- Front panel above a machine's opening; it carries two screens.
- Opening: 1,220 wide and 300 high, between 50 mm slotted profiles. Datum: its middle.
- Fixing: M5 slot nuts in the profiles above and below, at x = -500, 0 and 500, 25 mm behind the frame's front.
- Touch panel at x = -238: body 259 × 201, bezel 275 × 218, entered from the front and clamped behind. 1 kg.
- Monitor at x = 250: screen face 387 × 219, flange 446 × 244 behind the panel, with M4 holes at ±215 and ±90 from its middle. 3 kg.
- No fastener heads on the front face.
- Operators press the screens and touch the edges while fitting and cabling.
- 30 a year.

A flat sheet this long would drum when someone presses a screen. I fold 1.5 mm steel into a tray with flanges 40 deep on all four sides, laser-cut first and powder coated after.

The M5 screws pass through the upper and lower flanges, so none shows in front. Their holes lie 24 behind the face, which sets the panel 1 mm back from the frame.

The tray is 1,219 × 298.8. That lets a coated part slide into its opening; standard 1.2 mm washers fill the gap at the upper screws.

The windows are 260 × 202 and 388 × 220, half a millimetre clear of each screen all round. The touch panel's bezel hides its own edge. The monitor hangs on four press-in studs behind the sheet. The windows' edges are broken by 0.3 in front and behind, and so are the flanges' tips and their ends at the open corners, all before the coat. Hands meet them during fitting and cabling; a break on the windows' front edges and the tips alone would leave the rear edges and the corners sharp.

CAD program (build123d, mm):

```python
"""Header. Its face is z = 0, and z runs back into the machine; seen from the front, x runs to the right and y down. The origin is the tray's middle, 0.6 below the opening's."""

import math
from build123d import *

UP = Vector(0, 0, 1)
FRONT = Vector(0, -1, 0)
SIDES = (-1, 1)
SHEET = 1.5
CLEAR = {3: 3.4, 4: 4.5, 5: 5.5, 6: 6.6, 8: 9, 10: 11, 12: 13.5}
EDGE_BREAK = 0.3
WIDTH = 1320
PROFILE = 50
HEADER_H = 300
LONG_RAIL = WIDTH - 2 * PROFILE
TRAY_SHIM = 1.2
HEADER_TRAY_H = HEADER_H - TRAY_SHIM
TRAY_DEPTH, TRAY_SET_BACK, HEADER_SCREWS = 40, 1, (-500, 0, 500)
HMI_X = -238
HMI_CUT = (260, 202)
MONITOR_X, MONITOR_W, MONITOR_H, MONITOR_STUDS = 250, 388, 220, (215, 90)
CUT = Mode.SUBTRACT


def spot(at=(0, 0, 0), z=UP, x=None, y=None):
    return Plane(Vector(at), x_dir=x if y is None else y.cross(z), z_dir=z).location


def four(u, v):
    return [(a * u, b * v) for a in SIDES for b in SIDES]


def rectangle(w, h, r=0, at=(0, 0)):
    return [(at[0] + a * w / 2, at[1] + b * h / 2, r) for a, b in ((-1, -1), (1, -1), (1, 1), (-1, 1))]


def outline(corners):
    """A sketch through corners (u, v) or (u, v, radius)."""
    runs = []
    for before, corner, after in zip([corners[-1], *corners], corners, [*corners[1:], corners[0]]):
        here, radius = Vector(*corner[:2]), corner[2] if len(corner) > 2 else 0
        a, b = (Vector(*before[:2]) - here).normalized(), (Vector(*after[:2]) - here).normalized()
        half = math.radians(a.get_angle(b)) / 2
        reach = radius / math.tan(half)
        runs.append((here + a * reach, here + (a + b).normalized() * (radius / math.sin(half) - radius), here + b * reach) if radius else (here,))
    edges = []
    for run, following in zip(runs, [*runs[1:], runs[0]]):
        if len(run) == 3:
            edges.append(Edge.make_three_point_arc(*run))
        if (run[-1] - following[0]).length > 1e-6:
            edges.append(Edge.make_line(run[-1], following[0]))
    return Face(Wire(edges))


def folded(line, t):
    """The section of a sheet that lies to the left of line, bent at an inside radius of one thickness."""
    points = [Vector(*p) for p in line]
    lefts = [UP.cross(b - a).normalized() for a, b in zip(points, points[1:])]
    near, far = [], []
    for point, a, b in zip(points, [lefts[0], *lefts], [*lefts, lefts[-1]]):
        turn, other = a.cross(b).Z, point + (a + b) * (t / (1 + a.dot(b)))
        radii = (0, 0) if abs(turn) < 1e-6 else (2 * t, t) if turn > 0 else (t, 2 * t)
        near.append((point.X, point.Y, radii[0]))
        far.append((other.X, other.Y, radii[1]))
    return near + far[::-1]


def prism(corners, start, end, plane=Plane.XY, mode=Mode.ADD):
    extrude(plane.offset(start) * outline(corners), end - start, dir=plane.z_dir, mode=mode)


def rods(points, way, d, length, mode=Mode.ADD):
    with Locations(*[spot(p, way) for p in points]):
        Cylinder(d / 2, length, align=(Align.CENTER, Align.CENTER, Align.MIN), mode=mode)


def cones(points, way, d, length):
    with Locations(*[spot(p, way) for p in points]):
        Cone(d / 2, 0, length, align=(Align.CENTER, Align.CENTER, Align.MIN), mode=CUT)


def drill(points, way, d, depth, blind=False, flat=False):
    rods(points, way, d, depth, CUT)
    if blind and not flat:
        cones([Vector(p) + way * depth for p in points], way, d, 0.3 * d)


def clinch_holes(points, way, d, depth):
    """For press-in nuts, studs and stand-offs; they are drilled to size."""
    rods(points, way, d, depth, CUT)


def break_edges(edges, size):
    """After cutting and folding, before the coat."""
    chamfer(edges, size)


def openings(face):
    return [edge for wire in face.inner_wires() for edge in wire.edges()]


def channel(w, length, depth, t, plane):
    """A sheet with two flanges folded up, their tips and ends broken. The breaks along the face vanish where two channels cross."""
    with BuildPart(mode=Mode.PRIVATE) as part:
        prism(folded([(-w / 2, depth), (-w / 2, 0), (w / 2, 0), (w / 2, depth)], t), -length / 2, length / 2, plane)
        ends = [edge for face in part.faces().filter_by(Axis((0, 0, 0), plane.z_dir)) for edge in face.outer_wire().edges()]
        tips = [edge for edge in part.edges().group_by(Axis.Z)[-1] if edge.length > 2 * t]
        break_edges(ends + tips, EDGE_BREAK)
    add(part.part)


def tray(w, h, depth, t):
    """A panel with its face on z = 0 and four flanges folded up. Each flange ends a break's width short of the next one's bend, so that their broken ends stay apart."""
    corner = 2 * t + EDGE_BREAK
    channel(w, h - 2 * corner, depth, t, Plane.XZ)
    channel(h, w - 2 * corner, depth, t, Plane.YZ)


TRAY_SCREW = PROFILE / 2 - TRAY_SET_BACK


def flange_holes(places, h):
    for s in SIDES:
        drill([(x, s * h / 2, TRAY_SCREW) for x in places], FRONT * s, CLEAR[5], SHEET)


with BuildPart() as part:
    tray(LONG_RAIL - 1, HEADER_TRAY_H, TRAY_DEPTH, SHEET)
    flange_holes(HEADER_SCREWS, HEADER_TRAY_H)
    prism(rectangle(*HMI_CUT, 1, (HMI_X, 0)), 0, SHEET, mode=CUT)
    prism(rectangle(MONITOR_W, MONITOR_H, 1, (MONITOR_X, 0)), 0, SHEET, mode=CUT)
    break_edges([edge for face in part.faces().filter_by(Axis.Z) for edge in openings(face)], EDGE_BREAK)  # the windows, in front and behind
    clinch_holes([(MONITOR_X + x, y, 0) for x, y in four(*MONITOR_STUDS)], UP, 4, SHEET)

result = part.part
```
